- Strengthens the top of a track frame where a slot for the idler wheel splits it into a fork.
- The top is 6 mm steel. Its slot is 96 mm wide with 45 mm corner radii, and must stay open.
- Datum: the slot's closed end, on the centre line.
- A cross wall stands 31 mm behind the datum. Ribs inside the fork have their rear faces 235 mm ahead of it; under the top they start 60 mm from the centre line and run outward.
- Under the top, the flat is 208 mm wide before the side bends begin.
- The idler's axle is 267 mm ahead, or 302 mm with a worn chain; against a kerb it pushes sideways with about 10 kN.
- 400 needed each year; exposed to mud and washing.

With a worn chain, the kerb load bends the fork with 10 kN x 302 mm, about 3 kN m, and the bending is greatest at the closed end of the slot. A 10 mm plate under the 6 mm top makes 16 mm there, without thickening the whole frame.

It follows the slot's edge and its 45 mm corners, so no step crosses the place where stress turns. It is 200 mm wide, which stays on the flat between the side bends. Each arm is 52 mm wide near the root and tapers to 12 mm at the ribs, as the bending falls toward the axle. The back edge meets the cross wall, so the load leaves there at a stiff place. The tips end level with the ribs' rear faces but inside them: they reach 60 mm from the centre line, where the ribs only begin. So the ribs don't back the tips, whose load leaves through their welds to the top. The bending there is down to 10 kN x 67 mm, about 0.7 kN m, less than a quarter of that at the root, and a narrow tip suits it.

A flat S355 plate, laser cut and welded in, is enough.

The model, in FreeCAD:

```python
"""Fork doubler. Lies under the top round the root of the idler's slot, from the cross wall (the bulkhead) forward to the rear faces of the fork ribs.

X lies across, Y points back and Z up from the plate's underside. The origin is on the centre line, 625 mm behind the slot's closed end.
"""

import FreeCAD as App
import Part
from FreeCAD import Vector

TOP_FROM_Y = -940
IDLER_SLOT_W, IDLER_SLOT_R, IDLER_SLOT_Y = 96, 45, -625
DOUBLER_T, DOUBLER_W, DOUBLER_KNEE_Y, DOUBLER_TIP = 10, 200, -700, 12
BULKHEAD_T = 10
FORK_RIB_YS = (TOP_FROM_Y, -870)
FORK_RIB_T = 10
BEAM_YS = (-496, 385)
SPACER_SPAN = 186
SPACER_YS = [y + end * SPACER_SPAN / 2 for y in BEAM_YS for end in (-1, 1)]  # where the frame's two crossbeams bear on it; the cross wall is centred on the first
BULKHEAD_Y = SPACER_YS[0] - BULKHEAD_T / 2

half, slot, tip = DOUBLER_W / 2, IDLER_SLOT_W / 2, FORK_RIB_YS[1] + FORK_RIB_T
side = [(half, BULKHEAD_Y), (half, DOUBLER_KNEE_Y), (slot + DOUBLER_TIP, tip), (slot, tip), (slot, IDLER_SLOT_Y)]
corners = [Vector(x, y, 0) for x, y in side[::-1] + [(-u, y) for u, y in side]]
doubler = Part.Face(Part.makePolygon(corners + corners[:1])).extrude(Vector(0, 0, DOUBLER_T))

# the upright edges at the slot's closed end
slot_edges = [
    e for e in doubler.Edges
    if abs(e.CenterOfMass.y - IDLER_SLOT_Y) < 1e-3 and abs(e.Length - DOUBLER_T) < 1e-3
]
doubler = doubler.makeFillet(IDLER_SLOT_R, slot_edges)

result = doubler
Part.show(result)
```
